One pressure line of a hydraulic unit is watched by a gauge and a switch at the far end of the lid. This tube joins them to the valve stack.

- Datum: the floor under the tank's middle; x right, y back, z up, in mm.
- At the stack the tube ends at (189, 134, 680), entering backward. At the other end it stops at (-341.5, 130, 494), entering to the left. Both are fittings for 6 mm tube, 12 mm deep.
- Below the first fitting a 22 mm adjusting knob points forward at x = 189, z = 640. Its face comes out to y = 124, and fingers must get round it.
- A manifold fills the space behind y = 143, above z = 502.
- Clamps 20 mm wide hold the tube at y = 130, z = 494, at x = -130 and -25.
- 60 bar, no steady flow, motor vibration.
- Yearly need: 200.

The knob sits right under the starting point, so the tube cannot drop straight down. It first runs 46 mm forward to y = 88, and then slopes down and back to y = 130. In front of the knob it still keeps about 21 mm from the knob's face at full travel.

At z = 494 it turns left and runs 530 mm straight into the far fitting, through both clamps and 10 mm in front of the manifold. Two bends are enough, one of about 103 degrees and one of 90, both at 12 mm radius.

The fitting sets the length of the first run: a bite ring and its nut want about 30 mm of straight tube, so that the nut can slide back. The 46 mm leave 31 mm straight before the bend. A run of 32 mm would leave only 18 mm, and 11 mm at the knob.

I use 6 x 1 mm steel tube. It only passes on pressure, and at 60 bar its wall sees 12 MPa. It is about 754 mm long, and painted red except at the ends, where the bite rings hold.

CAD program (build123d, mm):

```python
"""Switch line. The origin is the tube's end at the stack, (189, 134, 680) from the brief's datum; the axes point the same ways."""

import math
from build123d import *

G18 = (9.73, 0.907)
G14 = (13.16, 1.337)
SPOT_DEPTH = 1
TANK_TOP = 471
TRAY_T = 3
LID_T = 6
LID_SPACER = (6.4, 12, 2)
LID_Z = TANK_TOP + TRAY_T + LID_SPACER[2] + LID_T
END_SCREW_X = 375
FLANGE_X, AXIS_Y, AXIS_H = 250, -117, 90
AXIS_Z = LID_Z + AXIS_H
PUMP_DRAIN_X, PUMP_DRAIN_Z = 68, -10
THRUST_PAD_Y = 48.5
COOLER_AT = (-47, -97)
COOLER_PORTS = 250
COOLER_PORT_Z = 214
STACK_Y, MANIFOLD_TOP = 200, 620
MANIFOLD_FRONT = -57
FRONT_SEAT = MANIFOLD_FRONT + SPOT_DEPTH
STATION_PITCH = 57
STATIONS = [-153 + k * STATION_PITCH for k in range(7)]
STACKED = STATIONS[3:6]
STEADY = STATIONS[6]
SYSTEM_TAP = (-255, -94)
SANDWICH_H = 40
TAP_FACE = -50
BAR_X = -END_SCREW_X
BAR_W = 35
GAUGE_Y = [-255 + 100 * k for k in range(5)]
SWITCH_LINE_Y = 130
BAR_PORT_Y = [*GAUGE_Y[:-1], SWITCH_LINE_Y]  # the last gauge and the switch share a line
LINE_STUD = (G18, 6, 14, 12, 28)
DRAIN_STUD = (G14, 10, 19, 19, 34)
COOLER_ELBOW = (G14, 10, 15, 19, 22, 42)
STAB = 12
LINE_Z, LINE_TILT, LINE_KNEE, LINE_REACH = 494, 30, 42, 60
LINE_LANES = [(-276, 60), (-284, 75), (-292, 90)]  # x along the gauge bar, y along the manifold
DRAIN_KNEE_X = 233
COOLER_TUBE_X = 75
COOLER_TUBE_END = 180
CUT = Mode.SUBTRACT
X = Vector(1, 0, 0)
Y = Vector(0, 1, 0)


def across(w):
    return -w / 2, w / 2


def facing(origin, z_dir, x_dir=None):
    """The place of a piece whose z points along z_dir."""
    return Plane(Vector(origin), x_dir=x_dir, z_dir=z_dir).location


def spot(place, *point):
    return (place * Pos(*point)).position


COOLER_TUBE_AT = (COOLER_TUBE_X, COOLER_AT[1] - COOLER_PORTS / 2)
MOTOR = Pos(FLANGE_X, AXIS_Y, AXIS_Z)
MANIFOLD = Pos(0, STACK_Y, MANIFOLD_TOP)
COOLER = Pos(*COOLER_AT, LID_Z)


def station(x, level):
    """The NG6 face at a station, above so many sandwich plates."""
    return MANIFOLD * Pos(x, 0, level * SANDWICH_H) * Rot(0, 0, 90)


DOWN_LEFT = Vector(-math.sin(math.radians(LINE_TILT)), 0, -math.cos(math.radians(LINE_TILT)))
TAP_STUDS = [facing(spot(station(x, level), TAP_FACE, 0, SANDWICH_H / 2), -Y) for x, level in [*[(x, 2) for x in reversed(STACKED)], (STEADY, 1)]]
BAR_STUDS = [facing((BAR_X + BAR_W / 2, y, LINE_Z), X) for y in BAR_PORT_Y]
SYSTEM_STUD = MANIFOLD * facing((SYSTEM_TAP[0], FRONT_SEAT, SYSTEM_TAP[1]), -Y)
AT_COOLER_ELBOW, AT_DRAIN_ELBOW = [COOLER * Pos(0, y, COOLER_PORT_Z) for y in across(COOLER_PORTS)]
AT_DRAIN_STUD = MOTOR * facing((PUMP_DRAIN_X, THRUST_PAD_Y, PUMP_DRAIN_Z), Y)


def in_elbow(place, fitting, back=STAB):
    return spot(place, fitting[5] - back, 0, fitting[4])


def in_stud(place, fitting):
    return spot(place, 0, 0, fitting[4] - STAB)


def gauge_line(k):
    """From a reducing valve down to the lid, and round to its gauge."""
    corner, end, (x, y) = spot(TAP_STUDS[k], 0, 0, LINE_REACH), in_stud(BAR_STUDS[k], LINE_STUD), LINE_LANES[k]
    knee = corner + DOWN_LEFT * LINE_KNEE
    return [in_stud(TAP_STUDS[k], LINE_STUD), corner, knee, (knee.X, y, LINE_Z), (x, y, LINE_Z), (x, end.Y, LINE_Z), end]


def bent_tubes():
    """Each bent tube as (diameter, wall, bend radius, corners of its middle line)."""
    tap, switch = in_stud(SYSTEM_STUD, LINE_STUD), in_stud(TAP_STUDS[3], LINE_STUD)
    cooled, hot, pump = in_elbow(AT_COOLER_ELBOW, COOLER_ELBOW), in_elbow(AT_DRAIN_ELBOW, COOLER_ELBOW), in_stud(AT_DRAIN_STUD, DRAIN_STUD)
    return {
        "Hob clamp line": (6, 1, 12, gauge_line(0)),
        "Tailstock line": (6, 1, 12, gauge_line(1)),
        "Work clamp line": (6, 1, 12, gauge_line(2)),
        "System line": (6, 1, 12, [tap, (tap.X, LINE_LANES[2][1] + 6, tap.Z), (LINE_LANES[2][0] - 20, GAUGE_Y[3], LINE_Z), in_stud(BAR_STUDS[3], LINE_STUD)]),
        "Switch line": (6, 1, 12, [switch, spot(TAP_STUDS[3], 0, 0, LINE_REACH + 2), (switch.X, SWITCH_LINE_Y, LINE_Z), in_stud(BAR_STUDS[4], LINE_STUD)]),  # 31 straight for the first nut
        "Drain tube": (DRAIN_STUD[1], 1, 24, [hot, (DRAIN_KNEE_X, hot.Y, hot.Z), (pump.X, hot.Y, pump.Z), pump]),
        "Cooler tube": (COOLER_ELBOW[1], 1, 24, [cooled, (*COOLER_TUBE_AT, cooled.Z), (*COOLER_TUBE_AT, COOLER_TUBE_END)]),
    }


TUBES = bent_tubes()
name = "Switch line"

d, wall, radius, corners = TUBES[name]
points = [Vector(p) - Vector(corners[0]) for p in corners]
with BuildPart() as tube:
    with BuildLine() as path:
        FilletPolyline(*points, radius=radius)
    with BuildSketch(Plane((0, 0, 0), z_dir=points[1])):
        Circle(d / 2)
        Circle(d / 2 - wall, mode=CUT)
    sweep(path=path.line)

result = tube.part
```
